An elastic link over the index knuckle opens a child's finger after each grasp. At the hand it buttons over a 2.4 mm post with a 4.2 mm head and 2.0 mm of room beneath. About 37.5 mm further along, measured from the post's middle with the finger at rest, it hooks behind the far face of a 3.6 x 1.4 mm post, in a slot 7.0 mm wide and 1.8 mm high; the pocket behind that post leaves 1.7 mm for it. The post hangs from the slot's roof; a soft key that floors the pocket snaps out, so that a link can be passed over the post's free end. Bending the knuckle to 90 degrees lengthens the path by about 14 mm. The link should pull with 2 to 4 N at rest and no more than 22 N then. It is replaced by hand when worn; 40 a year plus spares.

The link needs a rate near 1 N/mm over some 14 mm. A plain rubber strip 16 x 1.6 mm would be about 26 N/mm, at 30 MPa x 25.6 mm² / 29 mm. So I cut it into three frames, each round one cross slot 11.8 mm long, joined by 6 mm necks. Pulled, the slots open and the bars bend.

It is laser-cut from polyurethane rubber sheet of 90 Shore A, 1.6 mm thick, which suits both posts' gaps. It is 2.5 mm shorter than its worn length, which gives about 2.5 N at rest.

At the hand, a cross-shaped buttonhole stretches over the head. Beside it two legs of 1.4 x 1.6 mm remain: 22 / 4.5 = 4.9 MPa. A 2.2 mm bar behind the post takes the pull. The other end is a closed eye, 6.8 mm wide, with a 1.6 mm bar that fits the pocket.

CAD program (CadQuery, mm):

```python
"""Index root link. A row of cells, each a frame round one cross slot, joined by necks; pulled, the slots open.

It is cut flat, but drawn at its free length in the bend of about 15 degrees that it takes on the resting finger.
The origin is the middle of the hand's post, with z along the link and y toward the nail.
Below, "the frame" is the soft sheet round hand and forearm. It laps over itself, is closed with tape, and carries that post on its outer flap.
"""

import math
import cadquery as cq

PLAY = 0.2
STUD = 2.4
LINK, LINK_WIDTH, LINK_CORNER = 1.6, 16, 0.6
LINK_GAP, NOTCH_FLARE = 1.2, 0.8  # width of slots and notches; the notches are wider at their mouths
CELLS, NECK, SLOT = 3, 6, 11.8
TAB_WIDTH, TAB_BAR = 7, 2.2  # the bar lies behind the stud and takes the pull
TAB_SLOT, TAB_CROSS = 5.2, (4.2, 1.2)  # a finger's buttonhole is a cross
TONGUE_WIDTH, TONGUE_BAR, TONGUE_ROUND = 6.8, 1.6, 0.6  # a closed eye round a post of its housing; the bar lies behind the post
TONGUE_PRELOAD, TAB_PRELOAD = 2, 0.5
END_FLAT = 5.2  # a link is straight for this far from each anchor
REACH, BEND = 19.7071, 15.0962  # from each anchor to where the two straights would meet, and the angle between them
POST_WIDTH = 3.6
POST_THICKNESS = 1.4
POST_ROUND = 0.5
POCKET = 2 * TONGUE_BAR + PLAY  # between the posts, for the bars of two links
CATCH = POCKET / 2 + TONGUE_PRELOAD

bend_radius = (REACH - END_FLAT) / math.tan(math.radians(BEND / 2))
bend_length = bend_radius * math.radians(BEND)
length = 2 * END_FLAT + bend_length


def along(distance):
    """The place so far along a link; it goes on straight past both ends."""
    step = min(max(distance - END_FLAT, 0), bend_length)
    return (
        cq.Location((0, -bend_radius, min(distance, END_FLAT)))
        * cq.Location((0, 0, 0), (1, 0, 0), math.degrees(step / bend_radius))
        * cq.Location((0, bend_radius, max(distance - END_FLAT - bend_length, 0)))
    )


def spot(distance, side):
    """A point of the link's profile, on its nail side (1) or its palm side (-1)."""
    _, y, z = (along(distance) * cq.Location((0, side * LINK / 2, 0))).toTuple()[0]
    return y, z


def face_of(distance, height):
    """The plane so far along the link and so high over its middle: x across, y along it, z away from the nail."""
    return cq.Workplane(cq.Plane(along(distance) * cq.Location((0, height, 0)) * cq.Location((0, 0, 0), (1, 0, 0), 90)))


first = TAB_PRELOAD - STUD / 2 + TAB_SLOT
root = -(CATCH + POST_THICKNESS + PLAY)
last = length + root
pitch = (last - first + LINK_GAP) / CELLS

# The strip that holds the cells
middle = (END_FLAT + last) / 2
body = (
    cq.Workplane("YZ", origin=(-LINK_WIDTH / 2, 0, 0))
    .moveTo(*spot(first, -1))
    .lineTo(*spot(END_FLAT, -1))
    .threePointArc(spot(middle, -1), spot(last, -1))
    .lineTo(*spot(last, 1))
    .threePointArc(spot(middle, 1), spot(END_FLAT, 1))
    .lineTo(*spot(first, 1))
    .close()
    .extrude(LINK_WIDTH)
)

for k in range(CELLS):
    body = body.cut(face_of(first + (k + 0.5) * pitch - LINK_GAP / 2, LINK).slot2D(SLOT, LINK_GAP).extrude(2 * LINK))

# The two notches that leave a neck between cells
mouth, flare = LINK_WIDTH / 2 + 0.5, (LINK_GAP + NOTCH_FLARE) / 2
notch = (
    cq.Sketch()
    .polygon([(NECK / 2, -LINK_GAP / 2), (mouth, -flare), (mouth, flare), (NECK / 2, LINK_GAP / 2), (NECK / 2, -LINK_GAP / 2)])
    .vertices("<X")
    .fillet(0.45 * LINK_GAP)
    .reset()
)
for k in range(1, CELLS):
    for turn in (0, 180):
        side = notch.moved(cq.Location((0, 0, 0), (0, 0, 1), turn))
        body = body.cut(face_of(first + k * pitch - LINK_GAP / 2, LINK).placeSketch(side).extrude(2 * LINK))

corners = [
    e for e in body.edges().vals()
    if e.geomType() == "LINE" and abs(e.Center().x) > LINK_WIDTH / 2 - 0.01 and abs(e.Length() - LINK) < 0.01
]
body = body.newObject(corners).fillet(LINK_CORNER)

# The tab, with its buttonhole
width, bearing = STUD + PLAY, STUD / 2 - TAB_PRELOAD
tab = (
    cq.Workplane("XY", origin=(0, 0, -(bearing + TAB_BAR)))
    .rect(TAB_WIDTH, LINK)
    .extrude(first + bearing + TAB_BAR)
)
buttonhole = face_of(0, LINK).center(0, TAB_SLOT / 2 - bearing)
body = (
    body.union(tab)
    .cut(buttonhole.slot2D(TAB_SLOT, width, 90).extrude(2 * LINK))
    .cut(buttonhole.slot2D(*TAB_CROSS).extrude(2 * LINK))
)

# The closed eye at the link's end; its root reaches into the last cell
half = TONGUE_WIDTH / 2
flank = [(half + 2 * TONGUE_ROUND, root - TONGUE_ROUND / 2), (half + 2 * TONGUE_ROUND, root), (half, root), (half, TONGUE_BAR - CATCH)]
eye = cq.Sketch().rect(POST_WIDTH + PLAY, POST_THICKNESS + PLAY).vertices().fillet(POST_ROUND).reset()
tongue = (
    cq.Sketch()
    .polygon([*flank, *[(-x, y) for x, y in reversed(flank)], flank[0]])
    .vertices("not (<X or >X)")
    .fillet(TONGUE_ROUND)
    .reset()
    .push([(0, -CATCH - (POST_THICKNESS + PLAY) / 2)])
    .face(eye, mode="s")
    .reset()
)
body = body.union(face_of(length, LINK / 2).placeSketch(tongue).extrude(LINK))

result = body
```
